When a wheelchair's emergency support finds no floor, its crank swings on and hits a rubber-like sleeve. This post carries the sleeve across the support's bay.

- Two side walls, 42 mm apart and 3 mm thick, each with a 6.1 mm hole for an M6 x 12 screw from outside.
- Sleeve: polyurethane, 30 mm outside, 20 mm long, bore for a 14 mm post. It sits at the middle and must stay there by its own grip.
- The blow brings 7 J. With about 3 mm of crush the peak is some 4.7 kN, spread over the sleeve's length.
- The bay is open to rain, salt and dirt.
- 200 a year.

Salt and spray call for stainless steel, and 303 turns cleanly. The post is a plain bar of 14 mm, cut to 42 so that it also spaces the walls.

The blow checks that diameter. With the load spread over 20 mm of a 42 mm span, the moment is 4,700 × (42/4 - 20/8) = 38 N m, and the stress 140 MPa. A 10 mm post would see about 380, more than this steel bears without bending.

There is no shoulder or groove for the sleeve. It is pressed on and grips, and the smooth bar lets it go on from either end over a 0.5 mm chamfer.

Both ends are tapped M6, 14 mm deep. The screws use 9 mm, and solid metal remains at the middle, where the bending is greatest.

CAD program (OpenSCAD, mm):

```openscad
// Stop post.

$fn = 96;

LEAD_IN = 0.5;
PITCH = 1;
STOP_POST_D = 14;
BAY_Y = 21;
SIDES = [0, 1];  // the post's two ends, along z
THREAD_D = 6;
POST_THREAD = 14;
eps = 0.01;

// A hole that goes down the z axis; point: ending in a drill's cone.
module bore(d, depth, point = false) {
    translate([0, 0, -depth])
        cylinder(d = d, h = depth + eps);
    if (point)
        rotate_extrude()
            polygon([[0, -depth - 0.3 * d], [d / 2, -depth], [d / 2, -depth + eps], [0, -depth + eps]]);
}

// A thread of that depth; the tap drill goes two pitches further.
module blind_tap(d, depth) {
    bore(d, depth);
    bore(d - PITCH, depth + 2 * PITCH, true);
}

// A shaft about z, centred, with a lead-in at each outer corner.
module shaft(d, length, edge = LEAD_IN) {
    r = d / 2;
    z = length / 2;
    rotate_extrude()
        polygon([
            [0, -z], [r - edge, -z], [r, -z + edge],
            [r, z - edge], [r - edge, z], [0, z]
        ]);
}

// it carries the buffer that catches the crank at the end of its swing
difference() {
    shaft(STOP_POST_D, 2 * BAY_Y);
    for (s = SIDES)
        mirror([0, 0, s])
            translate([0, 0, BAY_Y])
                blind_tap(THREAD_D, POST_THREAD);
}
```
